A robotic mower's blade, 250 mm across and 2 mm thick, spins at 3,000 rpm under a motor housing. We need the shield round it, which moves up and down with the blade. Zero is the blade's underside, on its axis.

The housing's flat underside is at +27, with four M4 threads on a 41 mm radius. Hub, shaft seal and motor screws fill the middle out to a 28 mm radius. At the highest cut a fixed collar, 48 to 52 mm in radius, and six 9 mm bosses on a 66 mm radius meet the shield's top at +27 and end the travel; the deck beyond is only 10 mm higher. Swivelling rollers come within 138.7 mm of the axis.

Grass must get in from the side, toes must not. The tips run at 39 m/s and throw stones: a 5 g pebble brings about 4 J. Wet clippings stick to everything. One per mower, 4,000 a year.

Stones decide the material: PP dents where a stiffer plastic would crack, and wet grass comes off it easily. The wall is 3 mm.

The outside radius is 135 mm. That leaves 3.7 mm to the rollers and over 6 mm between the blade's tips and the inside of the skirt. The roof lies against the housing and stays flat at +27 out to about 96 mm, then slopes down to +13 near the rim.

Below the rim a short skirt ends at +4, and 48 teeth go on down to -4, so they stand across the blade's plane and below it. They are 9 mm wide on a 17.4 mm pitch. The gaps of 8 to 9 mm let grass through and keep toes out.

Underneath, a ring at 52 to 54 mm stiffens the roof just outside the place where the collar lands, and twelve ribs run outward from it. The 70 mm centre hole clears hub and screws. Ribs, ring and teeth all point down, so they leave one core in a straight pull.

CAD program (build123d, mm):

```python
"""Blade shield."""

import math
from build123d import *

WALL = 3
CLEAR = 4.5
CUP_FLOOR = 27
CUP_SCREW_R = 41
SHIELD_R, SHIELD_HOLE, SHIELD_RIM, SHIELD_SKIRT, SHIELD_TEETH, COMB_Z = 135, 70, 13, 4, 48, -4  # the comb reaches 4 below the cut


def oblong(length, width, radius=0, x=0, y=0):
    return [(x + a * length / 2, y + b * width / 2, radius) for a, b in ((-1, -1), (1, -1), (1, 1), (-1, 1))]


def outline(corners, grow=0):
    """The face inside corners (x, y, radius), with every side moved out by grow."""
    if sum(a[0] * b[1] - a[1] * b[0] for a, b in zip(corners, corners[1:] + corners[:1])) < 0:
        corners = corners[::-1]
    points, turns = [Vector(*c[:2]) for c in corners], []
    for k, corner in enumerate(corners):
        u, v = (points[k] - points[k - 1]).normalized(), (points[(k + 1) % len(points)] - points[k]).normalized()
        half = math.atan2(u.cross(v).Z, u.dot(v)) / 2
        at = points[k] + Vector(u.Y + v.Y, -u.X - v.X) * (grow / (1 + u.dot(v)))
        radius = max(corner[2] + (grow if half > 0 else -grow), 0.5) if corner[2:] and corner[2] else 0
        reach = radius * math.tan(abs(half))
        turns.append((at - u * reach, at + (v - u).normalized() * radius * (1 / math.cos(half) - 1), at + v * reach) if radius else (at,))
    edges = [Edge.make_line(turns[k - 1][-1], turn[0]) for k, turn in enumerate(turns)] + [Edge.make_three_point_arc(*turn) for turn in turns if turn[1:]]
    face = Face(Wire(edges))
    return face if face.normal_at().Z > 0 else -face


def prism(corners, z0, z1, draft=0, grow=0):
    """The outline at z0, extruded to z1; it narrows by draft degrees on the way."""
    solid = Solid.extrude(Pos(0, 0, z0) * outline(corners, grow), (0, 0, z1 - z0))
    walls = [f for f in solid.faces() if abs(f.normal_at().Z) < 0.5]
    return solid.draft(walls, Plane(origin=(0, 0, z0), z_dir=(0, 0, z1 - z0)), draft) if draft else solid


def turned(corners):
    """A section (radius, z, corner radius) revolved about Z."""
    return Solid.revolve(Plane.XZ * outline(corners), 360, Axis.Z)


def peg(d, root, tip, draft=0):
    """A round from z = root to z = tip, d across at its tip."""
    return turned([(0, root), (d / 2 + abs(tip - root) * math.tan(math.radians(draft)), root), (d / 2, tip), (0, tip)])


def rib(x0, x1, root, tip, thick=2.2):
    """A drafted rib along X."""
    return prism(oblong(x1 - x0, thick, x=(x0 + x1) / 2), root, tip, 0.5)


def shield_section(drop=0):
    return [(SHIELD_HOLE / 2, CUP_FLOOR - drop), (96 - drop / 4, CUP_FLOOR - drop, 12 - drop), (126 - drop / 4, SHIELD_RIM - drop, 4 + drop), (SHIELD_R, SHIELD_RIM - drop)]


under = CUP_FLOOR - WALL
with BuildPart() as shield:
    add(turned(shield_section() + shield_section(WALL)[::-1]))
    with PolarLocations(0, 6, 15):
        with GridLocations(0, 14, 1, 2):
            add(rib(52, 104, under + 0.5, under - 6, 2) & turned([(0, 0), (125, 0), (125, 12), (95, CUP_FLOOR - 1), (0, CUP_FLOOR - 1)]))
    add(peg(2 * 54, under + 1, under - 6.5, 1) - peg(2 * 52, under - 6.5, under + 1, 1))
    add(turned([(SHIELD_R - 3.6, SHIELD_RIM - 2), (SHIELD_R, SHIELD_RIM - 2), (SHIELD_R, SHIELD_RIM - WALL), (SHIELD_R - 0.2, SHIELD_SKIRT), (SHIELD_R - 3.4, SHIELD_SKIRT)]))
    with PolarLocations(SHIELD_R - 1.85, SHIELD_TEETH):
        add(prism(oblong(3, 9), SHIELD_SKIRT + 0.5, COMB_Z, 2))
    with PolarLocations(CUP_SCREW_R, 4, 45):
        add(peg(CLEAR, under, CUP_FLOOR), mode=Mode.SUBTRACT)

result = shield.part
```
